Design the middle limb of a three-limb transformer core. It carries the flux of one phase between the lower and upper yokes, inside that phase's coil.

- The yokes' axes are 630 mm apart, with a window 490 mm high between the yokes. Each yoke has a 90° V-notch for this limb, with its point on the yoke's axis. The yokes will be cut to follow the limb's widths, packet depths and lap.
- The coil's bore is 148 x 180 mm with 54 mm corner radii. Keep at least 3 mm clear all round, for binding tape 0.5 mm thick and for lowering the coil.
- The winding gives 7.22 V a turn at 50 Hz. Flux density should lie between 1.5 and 1.7 T, as the whole transformer may lose only 400 W when idle.
- The tape round the limb and clamps on the yokes press the steel together.
- It stands in mineral oil at up to 100 °C.

We build 400 transformers a year, with one such limb in each.

The flux sets the section. With 207 cm² of steel, 7.22 / (4.44 x 50 x 0.0207) = 1.57 T.

The bore less 3 mm leaves a rounded outline of 142 x 174 mm. A single strip width would fill at most 163 cm² of it and reach about 2.06 T, past saturation. Five widths, 140, 130, 110, 90 and 60 mm, stacked to total depths of 92, 120, 146, 160 and 172 mm, put their corners close to that outline and fill 214 cm² gross.

The sheets are grain-oriented, 0.23 mm thick, and carry flux well only along the strip. Both ends are therefore sheared at 45° to a point on the yoke's axis, so that flux turns the corner at the mitre. The points take six places side by side, 3 mm apart. The joints of neighbouring layers then don't line up, and flux crosses each one through the neighbouring sheets.

Tape presses the limb, so it needs no bolt holes. One of 13.5 mm would raise the flux density beside it to 1.76 T.

The part in FreeCAD (millimetres):

```python
"""Centre limb."""

import FreeCAD as App
import Part
from FreeCAD import Vector

SIDES = (-1, 1)
PACKETS = [(140, 92), (130, 120), (110, 146), (90, 160), (60, 172)]  # strip width, depth of the stack over it
CORE_W = PACKETS[0][0]
WINDOW_H = 490
LAP_STEPS, LAP_STEP, PACKET_BOOKS = 6, 3, (6, 2, 2, 1, 1)  # step-lap mitres: each book of sheets lies one step on from the last; a book is really two sheets
YOKE_PITCH = WINDOW_H + CORE_W


def outline(corners, y):
    points = [Vector(x, y, z) for x, z in corners]
    return Part.Face(Part.makePolygon(points + points[:1]))


def strip_of(a, shift):
    return [(shift, 0), (a, a - shift), (a, YOKE_PITCH - a - shift),
            (-shift, YOKE_PITCH), (-a, YOKE_PITCH - a + shift), (-a, a + shift)]


books = [(width, inner / 2 + i * (depth - inner) / 2 / count, (depth - inner) / 2 / count)
         for (width, depth), (_, inner), count in zip(PACKETS, [(0, 0), *PACKETS], PACKET_BOOKS) for i in range(count)]
stack = []
for n, (width, start, thick) in enumerate(books, LAP_STEPS // 2):
    shift = LAP_STEP * (n % LAP_STEPS - (LAP_STEPS - 1) / 2)
    for s in SIDES:
        stack.append(outline(strip_of(width / 2, s * shift), s * start).extrude(Vector(0, s * thick, 0)))

result = stack[0].multiFuse(stack[1:]).removeSplitter()
Part.show(result)
```
